Our customers bolt their own tools to the arm, so its end must be a standard ISO 9409-1-50-4-M6 face: four M6 threads on a 50 mm circle, a 31.5 mm pilot bore and a 6 mm dowel on the same circle.

The part plugs into the front of a nylon tube, 64 mm inside and 70 mm outside. Datum is the tube's front face, with 0° at the dowel. Three M3 screws come in radially, 6.5 mm behind that face, at 60°, 180° and 300°. A camera cable enters the tube at 0°, and its duct ends 11.5 mm behind the face.

It carries tools of 2 kg, and 28 N m if one snags. Tools are changed often, outdoors, so the threads and the face must last. Two a year.

The standard fixes the holes and the pilot bore, and the work lies in holding it in a thin nylon tube. The part is turned from 6061-T6 and anodised, with the bolt circle and dowel hole drilled on the mill.

A spigot 63.8 mm across enters the tube by 11 mm. That is long enough for the radial screws at 6.5 mm and stops just short of the cable duct. In front, a 3 mm rim as wide as the tube, 70 mm instead of the standard's 63, covers its end, so tool loads press on the whole nylon edge and not only on the screws.

Together this makes 14 mm of thickness, and the M6 threads run right through it, which helps them survive many tool changes. The M3 threads go 8 mm in from the side. Those at 60° and 300° pass the nearest M6 holes with 2 mm of metal between them. The pilot bore is open all the way through, which also saves weight at the end of the arm.

CAD program (build123d, mm):

```python
"""Tool flange. ISO 9409-1-50-4-M6; its face lies on z = 0."""

from build123d import *

LEAD_IN = 0.5
TOOL_LENGTH = 61.5  # axis 7 to the tool flange
SHELL_SCREWS, SINK_DOWN = 6, 0.25
TOOL_FLANGE_H, TOOL_PCD, TOOL_PILOT, TOOL_DOWEL, TOOL_FACE = 14, 50, 31.5, 6, 3  # ISO 9409-1-50-4-M6
SPIGOT_PLAY = 0.1
MID_WALL = 6
WAIST_WALL = 2.2
CAP_SPIGOT = 2
CAP_T = 4
RACE_W, RACE_STANDOFF = 8, 5.5  # crossed roller bearing: width, and its height over the circular spline
RING_W = 5
HUB_FLOOR = 5
SENSOR_WEB = 4
SHIM_T = 0.2
SENSOR_SLOT = 4
BOARD_SPACER = 5


class Actuator:
    """One size of actuator. Heights run from the gap between its two links (0) toward the output."""

    def __init__(self, name, **sizes):
        self.name = name
        vars(self).update(sizes)
        self.bore_r = self.shell_r - self.wall
        self.spigot_r = self.bore_r - SPIGOT_PLAY
        self.floor = self.spline_z - self.spline_w  # the circular spline stands here
        self.back = self.floor - MID_WALL
        self.stack = self.back + self.wall_recess - 1 - self.winding  # front face of the stator's stack
        self.coil_end = self.stack - self.stack_l - self.winding
        self.cap_in = self.coil_end - 1 + self.cap_recess
        self.tail = self.cap_in - CAP_SPIGOT
        self.cap_out = self.tail - CAP_T
        self.board = self.cap_out - BOARD_SPACER
        self.race = self.spline_z + RACE_STANDOFF
        self.race_top = self.race + RACE_W
        self.nose = self.race_top + RING_W
        self.boss = self.spline_z + self.cup_l
        self.hub_face = self.boss + SHIM_T + HUB_FLOOR
        self.front = self.hub_face + SENSOR_WEB
        self.fixed_screws = self.stack - self.stack_l / 2
        self.driven_screws = (self.nose + 1 + self.front) / 2
        self.cap_pcd = self.stator_d / 2 + self.bore_r
        self.thread_d = self.race_od + 2
        self.waist_r, self.waist_top = self.spline_d / 2 + WAIST_WALL, self.race - 2.5
        self.seal_id, self.seal_od = self.race_id + 4, self.race_od - 6
        self.slot_r = self.seal_id / 2 + 0.5 + SENSOR_SLOT / 2


SMALL = Actuator("Small", shell_r=35, wall=3, barrel=47, corner=10, screw=3, screw_l=8, rated=9, peak=28, speed=70,
                 stator_d=50, stack_l=8, winding=4, rim=1.6, gap_d=35, rotor_id=26, wall_recess=0, cap_recess=0, sleeve_deep=18,
                 spline_z=9.5, spline_d=50, spline_w=6, spline_pcd=44, spline_n=6, spline_screw=10, teeth_d=35.6, cup_l=18.5,
                 boss_d=23, boss_bore=11, boss_pcd=17, boss_n=6, race_id=40, race_od=56, hub_bore=37, sensor_pcd=32, drum_holes=3, cap_holes=9, web_groove=6)


def circle_of(pcd, count, z, start=0):
    return [Rot(0, 0, start + 360 * k / count) * Pos(pcd / 2, 0, z) for k in range(count)]


def round_about(radius, z, count=SHELL_SCREWS, start=0):
    """Places on a cylinder that look outward."""
    return [spot * Rot(0, 90, 0) for spot in circle_of(2 * radius, count, z, start)]


def half_section(*corners):
    """The section of a turned piece: (radius, height), or (radius, height, chamfer)."""
    points = []
    for k, (r, z, *edge) in enumerate(corners):
        here = Vector(r, z)
        neighbours = (corners[k - 1], corners[(k + 1) % len(corners)])
        points += [here + (Vector(*other[:2]) - here).normalized() * edge[0] for other in neighbours] if edge else [here]
    with BuildSketch(Plane.XZ) as section:
        with BuildLine():
            Polyline(*points, close=True)
        make_face()
    return section.sketch


TOOL_FLANGE_SCREWS = round_about(SMALL.shell_r - SINK_DOWN, TOOL_LENGTH - (TOOL_FLANGE_H + TOOL_FACE) / 2 - 1, 3, 60)

a = SMALL
with BuildPart() as part:
    revolve(half_section((TOOL_PILOT / 2, -TOOL_FLANGE_H), (a.spigot_r, -TOOL_FLANGE_H, LEAD_IN), (a.spigot_r, -TOOL_FACE), (a.shell_r, -TOOL_FACE), (a.shell_r, 0, 1),
                         (TOOL_PILOT / 2, 0, LEAD_IN)), Axis.Z)
    with PolarLocations(TOOL_PCD / 2, 4, 45):
        Hole(6 / 2)
    with Locations((TOOL_PCD / 2, 0)):
        Hole(TOOL_DOWEL / 2 - 0.01)
    with Locations(*[Pos(0, 0, -TOOL_LENGTH) * spot for spot in TOOL_FLANGE_SCREWS]):
        Hole(3 / 2, 11)

result = part.part
```
